- First reduction wheel in a mower's wheel drive: 890 rpm, 0.13 N m peak. It is the fastest wheel, and must run quietly.
- Datum: the foot of the steel pinion it carries, z 0, on the gear's own axis.
- Steel pinion: 12 teeth, module 0.7, bore 3.1 mm, z 0 to 8.3. It must turn with this wheel.
- Motor pinion, 16.5 mm away: 12 teeth, module 0.5, 20°, shifted outward by 0.3 module, z −3.4 to 2.6. Ratio 4.5:1.
- Next wheel reaches over this one from z 2.8 up.
- Fixed 3 mm pin through the middle. Its boss, about 7 mm across, ends at z −0.8 and carries the gear's weight and thrust. The case floor is at z −3.7.
- The gear is lowered over the motor pinion at assembly.
- Greased; 60,000 a year.

The load is light: 0.13 N m at 13.5 mm radius is 10 N, about 12 MPa in the teeth. That leaves me free to choose for noise, and acetal runs quietly against a steel pinion.

The wheel is injection moulded round the pinion's foot. The 2 mm web closes round its twelve teeth, so torque passes by shape and no press fit is needed. Under the foot lies a 0.8 mm floor of acetal, which rubs on the pin's boss and serves as the thrust face.

There are 54 teeth over a 5 mm face from z −3 to 2, clear of the floor and of the wheel above. The underside is hollow inside the rim, which makes room for the boss and keeps the section even. The lowest 0.3 mm of the teeth is pointed, because that end meets the motor pinion first.

The model, in FreeCAD:

```python
"""First gear. The fastest wheel is of acetal, to run quietly. It is moulded round the toothed foot of its steel pinion"""

import FreeCAD as App
import Part
from FreeCAD import Vector
from math import acos, cos, pi, radians, sin, tan

INSIDE_R = 0.6
MODULE, TEETH, WHEEL_Z, FACE, BACKLASH, DEDENDUM = 0.5, 54, 2.7, 5, 0.12, 1.45  # of the first stage's wheel: teeth, underside, face width, and two sizes in modules
PINION_MODULE = 0.7  # of the second stage
PINION_TEETH = 12
PRESSURE_ANGLE = 20
SHIFT = 0.3  # pinions outward, wheels inward
PINION_BACKLASH, PINION_DEDENDUM, ROOT_ROUND = 0.14, 1.45, 0.55  # in modules; tips and round roots still pass when the centres are 0.16 mm short, and more in the later stages
TOOTH_LEAD, TOOTH_EASE = 0.6, 0.5  # in modules: the pointed lower ends of the moulded wheels' teeth, their height and how far each flank falls back
RIM, RIM_MOST = 2.7, 2.8  # under the roots: in modules, and the most in mm that moulds without sinks
AXLE_D, AXLE_SEAT = 3, 4.9  # the first axle's pin; top of its boss
WASHER_ROOM = 0.3
FIRST_HUB_R, FIRST_HUB_FLOOR = 6.5, 0.8  # the acetal round and under the first pinion's foot


def slope(height, angle):
    return height * tan(radians(angle))


def peg(x, y, z, r, height, angle):
    """A drafted round of radius r at level z, which narrows over its height (downward if that is negative)."""
    return Part.makeCone(r, r - slope(abs(height), angle), abs(height), Vector(x, y, z), Vector(0, 0, height))


def rounded(body, end, r):
    """A body with the edges of its upper (1) or lower (-1) end rounded."""
    heights = [e.CenterOfMass.z for e in body.Edges]
    end_z = min(heights) if end < 0 else max(heights)
    return body.makeFillet(r, [e for e in body.Edges if abs(e.CenterOfMass.z - end_z) < 1e-4])


def spline(points):
    curve = Part.BSplineCurve()
    curve.interpolate(points)
    return curve.toShape()


def gear_outline(z, module, teeth, shift, backlash, dedendum, first, addendum=1):
    """Involute teeth with full round roots. first: the angle of the first tooth's middle, in pitches."""
    alpha, pitch, r = radians(PRESSURE_ANGLE), 2 * pi / teeth, module * teeth / 2
    base, tip, root = r * cos(alpha), r + module * (addendum + shift), r - module * (dedendum - shift)
    start = max(base * 1.002, root + ROOT_ROUND * module)

    def half_tooth(radius):
        roll = acos(base / radius)
        return (pi / 2 + 2 * shift * tan(alpha) - backlash) / teeth + tan(alpha) - alpha - tan(roll) + roll

    def point(radius, angle):
        return Vector(radius * cos(angle), radius * sin(angle), z)

    radii, edges = [start + (tip - start) * (i / 4) ** 1.5 for i in range(5)], []
    for middle in ((first + k) * pitch for k in range(teeth)):
        rise, fall = ([point(q, middle + side * half_tooth(q)) for q in radii] for side in (-1, 1))
        edges += [spline(rise), Part.Arc(rise[-1], point(tip, middle), fall[-1]).toShape(), spline(fall[::-1]),
                  Part.Arc(fall[0], point(root, middle + pitch / 2), point(start, middle + pitch - half_tooth(start))).toShape()]
    return Part.Wire(edges)


def moulded_wheel(z):
    """A solid wheel on level z, whose teeth are pointed below, where they slide into mesh"""
    lead = TOOTH_LEAD * MODULE
    full = gear_outline(z + lead, MODULE, TEETH, -SHIFT, BACKLASH, DEDENDUM, 0.5)
    pointed = gear_outline(z, MODULE, TEETH, -SHIFT, BACKLASH + 2 * TOOTH_EASE, DEDENDUM, 0.5, addendum=SHIFT)
    teeth_lead = Part.makeLoft([pointed, full], True, True)
    return teeth_lead.fuse(Part.Face(full).extrude(Vector(0, 0, FACE - lead)))


RIM_R = MODULE * (TEETH / 2 - DEDENDUM - SHIFT) - min(RIM * MODULE, RIM_MOST)
FIRST_PINION_Z = AXLE_SEAT + FIRST_HUB_FLOOR


def first_wheel():
    """The first gear without the room for its pinion. Its origin lies under the pinion's foot"""
    bottom = WHEEL_Z - FIRST_PINION_Z
    wheel = moulded_wheel(bottom)
    wheel = wheel.cut(rounded(peg(0, 0, bottom, RIM_R, -bottom, 3), 1, INSIDE_R))
    wheel = wheel.fuse(peg(0, 0, 0, FIRST_HUB_R + slope(FIRST_HUB_FLOOR, 30), -FIRST_HUB_FLOOR, 30))
    return wheel.cut(peg(0, 0, 0, AXLE_D / 2 + WASHER_ROOM, -FIRST_HUB_FLOOR, -3))


pinion_outline = gear_outline(0, PINION_MODULE, PINION_TEETH, SHIFT, PINION_BACKLASH, PINION_DEDENDUM, 0)
gear = first_wheel().cut(Part.Face(pinion_outline).extrude(Vector(0, 0, FACE)))

result = gear
Part.show(result)
```
